- Hangs a picking head and its hose joint under a moving guide rail; weight counts.
- Datum: rail centreline is y = 0; the rail runs from x = -60 to 390, its flat back down.
- Rail: tapped M5 at x = 50 and 290, y = ±10.5.
- End blocks cover the back for 30 mm at each rail end. Beyond the ends they reach y = ±16.5, at this part's level. Past x = 390 the heads of the motor's M3 screws stand out to y = -18, at x = 397.5 and 428.5; the lower two dip 0.25 mm below this part's top.
- Head: M5 bolts at (10, -32.1) and (133, -32.1). Its body stands beside this part, from y = -46 outward, up to x = 180; then the hose follows, and has risen clear by x = 385.
- Hose joint: M5 bolts at (406, -31.1) and (446, -31.1).
- Cable clip: one M5 screw at (440, -53.1).
- Load: 1 kg head centred at y = -80, 5 N down at its tip, 48 N along x.
- Lint, dew. One a year.

All the fixing points lie in one plane, so a flat plate joins them. Aluminium 6061-T6 of 4.76 mm keeps the moving mass low. The head's middle hangs 70 mm from the nearest rail screws: 15 N x 0.07 m is about 1 N m, a few MPa.

The neighbours draw the outline. Under the rail the plate runs from x = -25 to 355, 5 mm short of each end block. Outside that it keeps to y = -19 or beyond, 2.5 mm clear of the blocks and 1 mm clear of the motor's screw heads. Its front edge at y = -42 passes the head with 4 mm to spare. Past x = 385, where the hose has risen, the corner steps out to y = -64 for the cable clip.

Bolt holes are 5.5 mm. The clip's hole is tapped M5 in the plate, enough for a cable.

It is laser cut. At 566 mm it is too long to tumble, so the outline is broken 0.3 mm by hand.

The part in build123d (millimetres):

```python
"""Head plate."""

from build123d import *

Z = Vector(0, 0, 1)
SIDES = (-1, 1)
CUT = Mode.SUBTRACT
INCH = 25.4
PLATE_5 = 4.76
PLATE_10 = 9.53
EDGE_BREAK = 0.3  # the plate is too long for the tumbler, so its outline is dressed by hand
CLEAR = {3: 3.4, 4: 4.5, 5: 5.5, 6: 6.6, 8: 9, 10: 11, 12: 13.5}
NOSE_Y = -1500
RAIL_BACK = -18
RAIL_SCREW_X = 10.5
CARRIAGE_FACE = 28
TONGUE_L = 30
MAST_Y = NOSE_Y - INCH - PLATE_10 + RAIL_BACK
BRACKET_REACH = 52
CROSS_Y = MAST_Y - CARRIAGE_FACE - BRACKET_REACH
CROSS_START = -60
CROSS_L = 450
HEAD_PLATE_SCREWS = (50, 290)
HEAD_X = -135
HEAD_Y = -1713
BARREL = 62
LUG_XS = (145, 268)
LUG_Y = 48
COUPLER_FOOT = Vector(426, -1664)
CLIP_SCREW = (440, -1686)


def plate(t, outline, holes=(), r=0):
    """A flat plate on z = 0 from its corners, which are rounded to r. holes: (x, y, d)."""
    with BuildPart() as part:
        with BuildSketch() as blank:
            Polygon(*outline, align=None)
            if r:
                fillet(blank.vertices(), r)
            for x, y, d in holes:
                with Locations((x, y)):
                    Circle(d / 2, mode=CUT)
        extrude(amount=t, dir=Z)
    return part.part


def head_plate_holes():
    """For the rail, the head and the hose coupler."""
    return ([(x, CROSS_Y + s * RAIL_SCREW_X) for x in HEAD_PLATE_SCREWS for s in SIDES], [(HEAD_X + x, HEAD_Y + LUG_Y) for x in LUG_XS],
            [(COUPLER_FOOT.X + s * 20, COUPLER_FOOT.Y) for s in SIDES])


def make_head_plate_blank():
    back, notch, front, wide = CROSS_Y + 20, CROSS_Y - 19, HEAD_Y + BARREL / 2 + 7, -1697
    left, right = CROSS_START + TONGUE_L + 5, CROSS_START + CROSS_L - TONGUE_L - 5
    outline = [(-100, front), (365, front), (385, wide), (466, wide), (456, notch), (right, notch), (right, back), (left, back), (left, notch), (-100, notch)]
    holes = [(x, y, CLEAR[5]) for spots in head_plate_holes() for x, y in spots] + [(*CLIP_SCREW, 5)]
    return plate(PLATE_5, [(x, y - CROSS_Y) for x, y in outline], [(x, y - CROSS_Y, d) for x, y, d in holes], r=4)


sheet = make_head_plate_blank()
t = PLATE_5

with BuildPart() as part:
    add(sheet)
    rims = [face for face in part.faces() if any(abs(edge.length - t) < 0.001 for edge in face.edges())]
    chamfer([edge for face in rims for edge in face.edges() if edge.length > 2 * t and not edge.is_closed], EDGE_BREAK)

result = part.part
```
